Each wheel of a small indoor robot hangs directly on the shaft of a gearmotor that lies flat on a 4 mm deck. Design what holds the gearmotor down and aims it; 8,000 a year. The datum is the gearbox's front face, on the axle, 5 mm above the deck.

- The gearbox is 12 wide, 10 high and 9 mm long, with open gears that must not be squeezed. A motor can of the same width and height follows, 13.8 mm long, and its tail rests on the deck.
- The front face has a 4 mm boss, 0.7 mm high, round a 3 mm shaft, and M1.6 threads 4.5 mm to either side that accept 1.5 mm of screw.
- The deck offers 3.4 mm holes 12.5 mm behind the datum, 12 mm to either side, and 3.5 mm behind it, 6.1 mm to either side.
- The wheel hub begins 3.8 mm in front.
- At worst the wheel lifts the gearbox face with 10 N. Stall torque is 0.07 N m.
- Floor dust should stay off the gears.

Since the gears must not be squeezed, the gearbox hangs by its own face threads, and the part becomes a hood round it. At 8,000 a year a small ABS moulding pays.

The front wall is 1.5 mm thick at two flat lands, so an M1.6 x 3 screw enters the gearbox by the permitted 1.5 mm. A 4.2 mm notch, open at the foot, lets boss and shaft in from below. The room inside is 12.2 mm wide at the top and 10.2 mm high, with a 0.4 mm lead-in at the foot. A rear arch lets the can pass out.

Two ears, 3 mm thick, take M3 screws against the 10 N lift, with 0.6 mm radii where they join the hood. Screws in clearance holes would aim the axle poorly, so two pegs enter the front deck holes. They are flat inside, where the motor passes on its way in.

The hood alone does not keep floor dust out. Each peg fills only the outer 1.1 mm of its 3.4 mm hole, and a gap 2.2 mm wide would stay open from below to the gears. So an 8 mm disc of adhesive tape covers each of these two holes under the deck, and two discs go with every hood. The model below shows the hood alone, without its discs. A disc holds on 2.3 mm of deck all round its hole and lies more than 3 mm clear of the ear screws' nuts. The pegs are 2 mm long and end 2 mm above the tape, so it lies flat.

The mould parts on the foot. Only the front face, with its notch and screw holes, needs a slide.

CAD program (CadQuery, mm):

```python
"""Motor clamp. Hood over an N20 gearbox, 12 x 10, which is screwed to its front wall. Its foot lies on z = 0, its front on x = 0. The datum, the gearbox's front face on the axle, is at x = -1.5, z = 5."""

import math
import cadquery as cq

DRAFT, SHUT_OFF = 1, 4  # degrees on the ears' walls (the hood's have half), and where the mould's halves meet
LEAD_IN = 0.4
M3_CLEAR = 3.4
MOTOR_W, MOTOR_H = 12, 10
FACE_THREAD_X = 4.5
CLAMP_L, CLAMP_W, CLAMP_WALL = 18, 15.6, 1.7
CLAMP_EDGE_R, CLAMP_CORNER_R = 0.5, 0.8
CLAMP_FRONT_T, CLAMP_NOTCH_W, FACE_HOLE_D = 1.5, 4.2, 1.8  # the gearbox is screwed to the front wall, with its boss in the notch
LAND_W, LAND_H, LAND_Z = 3.4, 0.15, 3.5  # the gearbox's two seats on that wall
CLAMP_REAR_T, CLAMP_PLAY, CLAMP_HEADROOM = 1, 0.1, 0.2  # the rear arch, and the room beside and above the motor
PEG_D, PEG_L, PEG_BACK, PEG_Y = 3.2, 2, 5, 6.1  # a half-round peg under each side wall aims the axle, with 0.2 of play in the deck
EAR_BACK, EAR_Y, EAR_D, EAR_T, EAR_EDGE_R = 14, 12, 7, 3, 0.4
EAR_ROOT_R = 0.6
CLAMP_ROOM_H = MOTOR_H + CLAMP_HEADROOM


def polar(radius, angle):
    return radius * math.cos(math.radians(angle)), radius * math.sin(math.radians(angle))


def arch(radius, x, depth):
    """An opening round the motor's axis, whose sides lean out down to the deck. It runs back from x."""
    across, up = polar(radius, SHUT_OFF)
    spring = MOTOR_H / 2 + up
    foot = across + spring * math.tan(math.radians(SHUT_OFF))
    plane = cq.Workplane("YZ", origin=(x, 0, 0))
    room = plane.rect(CLAMP_W, 2 * CLAMP_ROOM_H).extrude(-depth)
    return (
        cq.Workplane("YZ", origin=(x, 0, 0))
        .moveTo(-across, spring)
        .lineTo(-foot, 0)
        .lineTo(foot, 0)
        .lineTo(across, spring)
        .threePointArc((0, MOTOR_H / 2 + radius), (-across, spring))
        .close()
        .extrude(-depth)
        .intersect(room)
    )


def clamp_hollow():
    """The room for the gearmotor under the clamp, with a lead-in below and an arch at the rear."""
    seat_w, lean = MOTOR_W + 2 * CLAMP_PLAY, MOTOR_H * math.tan(math.radians(DRAFT / 2))
    front, rear, foot_w = LAND_H - CLAMP_FRONT_T, CLAMP_REAR_T - CLAMP_L, seat_w + 2 * lean
    mouth = arch(seat_w / 2 + CLAMP_PLAY, rear + 2 * lean, 3 * CLAMP_REAR_T)
    lead_front = front + LEAD_IN / 2
    lead_in = (
        cq.Workplane()
        .moveTo((lead_front + rear) / 2, 0)
        .rect(lead_front - rear, foot_w + 2 * LEAD_IN)
        .extrude(2 * LEAD_IN, taper=45)
    )
    # The gearbox seats on a land without draft behind each screw
    lands = (
        cq.Workplane(origin=(-CLAMP_FRONT_T, 0, LAND_Z))
        .pushPoints([(0, FACE_THREAD_X), (0, -FACE_THREAD_X)])
        .box(CLAMP_FRONT_T, LAND_W, MOTOR_H, centered=(False, True, False))
    )
    return (
        cq.Workplane()
        .moveTo((front + rear) / 2, 0)
        .rect(front - rear, foot_w)
        .extrude(CLAMP_ROOM_H, taper=DRAFT / 2)
        .faces(">Z")
        .edges("|X")
        .fillet(CLAMP_EDGE_R)
        .union(lead_in)
        .cut(lands)
        .union(mouth)
    )


def clamp_peg():
    """Round outside, and flat where the gearmotor passes on its way in. A disc of tape under the deck closes the rest of the hole."""
    flat_y = MOTOR_W / 2 + 2 * CLAMP_PLAY + LEAD_IN
    passage = (
        cq.Workplane("XZ", origin=(-PEG_BACK, flat_y, 0))
        .rect(2 * PEG_D, 4 * PEG_L)
        .extrude(PEG_D)
    )
    return (
        cq.Workplane()
        .moveTo(-PEG_BACK, PEG_Y)
        .circle(PEG_D / 2)
        .extrude(-PEG_L)
        .faces("<Z")
        .edges()
        .chamfer(LEAD_IN / 2)
        .cut(passage)
    )


hollow, notch, peg = clamp_hollow(), arch(CLAMP_NOTCH_W / 2, 0, 2 * CLAMP_FRONT_T), clamp_peg()

# The hood leans in at its sides and rear, and its front is upright
clamp = (
    cq.Workplane()
    .rect(2 * CLAMP_L, CLAMP_W)
    .extrude(MOTOR_H + CLAMP_WALL, taper=DRAFT / 2)
    .cut(cq.Workplane("YZ").rect(2 * CLAMP_W, 4 * CLAMP_W).extrude(2 * CLAMP_L))
    .edges("not #Z")
    .fillet(CLAMP_CORNER_R)
    .faces(">Z")
    .edges()
    .fillet(CLAMP_EDGE_R)
)

ears = (
    cq.Workplane()
    .moveTo(-EAR_BACK, 0)
    .slot2D(2 * EAR_Y + EAR_D, EAR_D, 90)
    .extrude(EAR_T, taper=DRAFT)
    .faces(">Z")
    .edges()
    .fillet(EAR_EDGE_R)
)
ear_roots = cq.selectors.BoxSelector(
    (-CLAMP_L, -CLAMP_W / 2, EAR_T - 0.01), (0, CLAMP_W / 2, EAR_T + 0.01)
)
clamp = clamp.union(ears).edges("|X").edges(ear_roots).fillet(EAR_ROOT_R)

face_holes = (
    cq.Workplane("YZ")
    .pushPoints([(FACE_THREAD_X, MOTOR_H / 2), (-FACE_THREAD_X, MOTOR_H / 2)])
    .circle(FACE_HOLE_D / 2)
    .extrude(-CLAMP_FRONT_T)
)
ear_holes = (
    cq.Workplane()
    .pushPoints([(-EAR_BACK, EAR_Y), (-EAR_BACK, -EAR_Y)])
    .circle(M3_CLEAR / 2)
    .extrude(EAR_T)
)
clamp = (
    clamp.cut(hollow)
    .cut(notch)
    .cut(face_holes)
    .cut(ear_holes)
    .union(peg)
    .union(peg.mirror("XZ"))
)

result = clamp
```
